Inside a cleaning robot's tub, one support stands on each side of the battery and carries the lid.

Take the midpoint between its two floor holes as datum.

- Floor holes: 5.5 mm, 131 mm apart, for M5 screws from below.
- The lid's underside is 113 mm above the floor. Its 5.5 mm holes lie straight above those in the floor, for M5 screws from above.
- Neither screw can be reached with a spanner from inside once the lid is on.
- The battery's side is 22 mm inboard of the hole line; the tub's wall is 31 mm outboard.
- The hose arm on the lid loads each support with up to 52 N, up or down.
- Splash water gets in.
- One design must fit left and right; 400 a year.

The job is to join two parallel surfaces with a screw pair on each, which a folded channel does in one piece. It is laser cut from 2 mm 5052 and bent twice with a 2 mm inside radius, to 113 mm high and 159 mm long.

Both flanges are 24 mm wide and point toward the battery. Their tips stay 12 mm from it, and the wall stands 17 mm from the tub. The holes are 6.4 mm, for pressed-in M5 clinch nuts, so nobody has to hold a nut inside.

The screws sit 13 mm from the middle of the wall, so 52 N bends the sheet with 0.68 N m. If one screw takes it all, the load spreads over only some 26 mm of sheet on its way to the wall. That is about 39 MPa, and 5052-H32 yields at about 190.

The piece is symmetrical end to end, so turning it round makes the other side. The flanges' free corners are rounded to 4 mm.

The model, in CadQuery:

```python
"""Battery cheek. Side wall of the battery bay, which carries the lid; the origin lies midway between its foot screws."""

import cadquery as cq

CLINCH = {4: (7.9, 5.4), 5: (8.7, 6.4)}  # self-clinching nut: body, hole
SHEET, BEND_R = 2, 2  # tub, lid and brackets
TUB_Z = 43
FLOOR = TUB_Z + SHEET
CHEEK_END, CHEEK_Y, CHEEK_FLANGE = 14, 131, 24
LID_TOP = 160
LID_UNDER = LID_TOP - SHEET
CHEEK_SCREW_X, CHEEK_SCREW_Y = (-13, 118), 117

high, wall, span = LID_UNDER - FLOOR, CHEEK_Y - CHEEK_SCREW_Y, CHEEK_SCREW_X[1] - CHEEK_SCREW_X[0]
length = span + 2 * CHEEK_END

inside = (
    cq.Workplane("XY", origin=(0, wall - CHEEK_FLANGE, SHEET))
    .box(length, CHEEK_FLANGE - SHEET, high - 2 * SHEET, centered=(True, False, False))
    .edges("|X and >Y")
    .fillet(BEND_R)
)
cheek = (
    cq.Workplane("XY", origin=(0, wall - CHEEK_FLANGE, 0))
    .box(length, CHEEK_FLANGE, high, centered=(True, False, False))
    .edges("|X and >Y")
    .fillet(BEND_R + SHEET)
    .cut(inside)
    .edges("|Z and <Y")
    .fillet(4)
)
holes = cq.Workplane("XY").rarray(span, 1, 2, 1).circle(CLINCH[5][1] / 2).extrude(high)

result = cheek.cut(holes)
```
